A sliding guide is wanted for the robot's probe rod, where it leaves its housing. One per robot, 60 a year.

The rod is an anodised aluminium tube, 20 mm in diameter, and moves 280 mm at 20 mm/s. The end wall is a 6 mm aluminium plate with a 25 mm hole on the rod's axis. Inside there is room for 60 mm of diameter and 100 mm of length. Outside, the probe's head stops 2 mm from the plate when drawn in.

Fully out, the rod's own weight and friction on a door load the guide with about 25 N sideways. It runs dry, in a dusty room, and should be replaceable without glue once the end plate is off.

Acetal runs dry on anodised aluminium and is springy enough to snap in, so it needs no other fastening. At 60 pieces it is turned from bar.

The bore is 20.2 mm, 0.1 mm of play all round. It guides over about 19 mm, which at 25 N is under 0.1 MPa.

The bush goes in from inside. A collar 32 mm across and 12 mm long rests against the plate, and a neck of 25.04 mm fills the hole. Behind a neck 6.2 mm long stands a bead of 25.8 mm, which springs out past the plate and holds it. The bead tapers to 24.4 mm as a lead-in. It stands out 1.4 mm, so the probe's head still clears it by 0.6 mm.

The part in CadQuery (millimetres):

```python
"""Probe bush."""

import cadquery as cq

BEAM_CAP = 6

BUSH_D = 25
BUSH_FIT, BUSH_BEAD, BUSH_NECK = BUSH_D + 0.04, BUSH_D + 0.8, BEAM_CAP + 0.2  # its bead springs out past the cap

result = (
    cq.Workplane("XZ")
    .polyline([
        (10.6, -12),
        (16, -12),
        (16, 0),
        (BUSH_FIT / 2, 0),
        (BUSH_FIT / 2, BUSH_NECK),
        (BUSH_BEAD / 2, BUSH_NECK),
        (12.2, BEAM_CAP + 1.4),
        (10.1, BEAM_CAP + 1.4),
        (10.1, -11.5),
    ])
    .close()
    .revolve(360, (0, 0, 0), (0, 1, 0))
)
```
